This lid closes the compass well in the top of a drone's wing and must continue the wing's curved surface without a step. It lies in a recess of 70.8 x 38.8 mm with 6.4 mm corners, on a flat seat 2.3 to 3.7 mm below the wing's surface, over two M3 threads 58 mm apart on the long centre line. The compass is 3 mm beneath it, so no magnetic material is allowed; the lid is bedded in sealant against rain, comes off for service, and is made 100 times a year.

The underside is flat and the top is a piece of aerofoil, so the thickness changes from edge to edge. A sheet blank would need bending and would still leave a step; sintered PA12 takes the shape directly, and it doesn't disturb the compass.

I make the outline 70 x 38 mm with 6 mm corners. That leaves 0.4 mm all round, enough for a coat of paint and for sealant. The lower edge has a 0.5 mm chamfer, which leads the lid into its recess and gives the squeezed-out sealant somewhere to go.

At about 3 mm thick, the lid has depth for countersunk M3 heads, so nothing stands up in the airflow. The holes are 3.4 mm with 7 mm countersinks. Two screws are enough, because the seat carries the lid all round and the sealant holds its long edges down.

The model, in CadQuery:

```python
"""Compass cover. Flush with the upper skin, and bedded in neutral-cure silicone against rain.
Z counts up from the floor of the compass well, under the middle of the recess; the seat, and so the lid's underside, lies at z = 16."""

import math
import cadquery as cq

INCIDENCE = 2
NOSE_LAND = 1.05
LAND = 0.85
ROOT_X = 100
CURL_X = 1140
# Aerofoil sections across X: x, leading edge, chord, thickness and camber (shares of the chord), half its depth at nose and trailing edge
WING = ((ROOT_X, -85, 293, 0.12, 0.02, NOSE_LAND, LAND), (CURL_X, -42, 195, 0.12, 0.02, NOSE_LAND, LAND))
COMPASS_WELL_AT = (1050, 12, -2.5)
COMPASS_COVER = (70, 38)
COMPASS_SEAT = 16
COMPASS_SCREWS = 58
COMPASS_HEAD = 19


def about(middle, width):
    return middle - width / 2, middle + width / 2


def at(panel, x):
    """The section of a straight panel at x."""
    root, tip = panel
    t = (x - root[0]) / (tip[0] - root[0])
    return tuple(a + (b - a) * t for a, b in zip(root, tip))


def height(f, y):
    """The upper surface of a four-digit NACA section."""
    _, le, chord, thick, camber, nose, land = f
    s = min(max((y - le) / chord, 0), 1)
    half = 5 * thick * (0.2969 * math.sqrt(s) - 0.126 * s - 0.3516 * s ** 2 + 0.2843 * s ** 3 - 0.1036 * s ** 4)
    mean = camber * (1 - ((s - 0.4) / (0.4 if s < 0.4 else 0.6)) ** 2)
    return chord * (mean + half) + nose + (land - nose) * s


def outline(f, front, rear, count=16):
    """The section between two shares of the chord, from the chord line up to the skin."""
    x, le, chord = f[:3]
    a, b = math.sqrt(front), math.sqrt(rear)
    ys = [le + chord * (a + (b - a) * k / count) ** 2 for k in range(count + 1)]
    return (
        cq.Workplane("YZ", origin=(x, 0, 0))
        .spline([(y, height(f, y)) for y in ys], parameters=list(range(count + 1)))
        .lineTo(ys[-1], 0)
        .lineTo(ys[0], 0)
        .close()
        .val()
    )


# level with the fuselage; the wing is set 2 degrees nose up
WELL_IN_WING = cq.Location(cq.Vector(*COMPASS_WELL_AT), cq.Vector(1, 0, 0), INCIDENCE)

# The wing round the compass, in the well's frame.
sections = [outline(at(WING, x), 0.1, 0.5) for x in about(COMPASS_WELL_AT[0], 2 * COMPASS_COVER[0])]
wing = cq.Solid.makeLoft(sections, True).moved(WELL_IN_WING.inverse)

screws = [(x, 0) for x in about(0, COMPASS_SCREWS)]

cover = (
    cq.Workplane("XY", origin=(0, 0, COMPASS_SEAT))
    .rect(*COMPASS_COVER)
    .extrude(10)
    .edges("|Z")
    .fillet(6)
    .faces("<Z")
    .edges()
    .chamfer(0.5)
    .intersect(cq.Workplane(obj=wing))
)

# countersinks, open upwards from the screw heads
cover = (
    cover.copyWorkplane(cq.Workplane("XY", origin=(0, 0, COMPASS_HEAD)))
    .pushPoints(screws)
    .cskHole(2 * 1.7, 2 * 3.5, 90)
    .copyWorkplane(cq.Workplane("XY", origin=(0, 0, COMPASS_HEAD)))
    .pushPoints(screws)
    .circle(3.5)
    .cutBlind(10)
)

result = cover
```
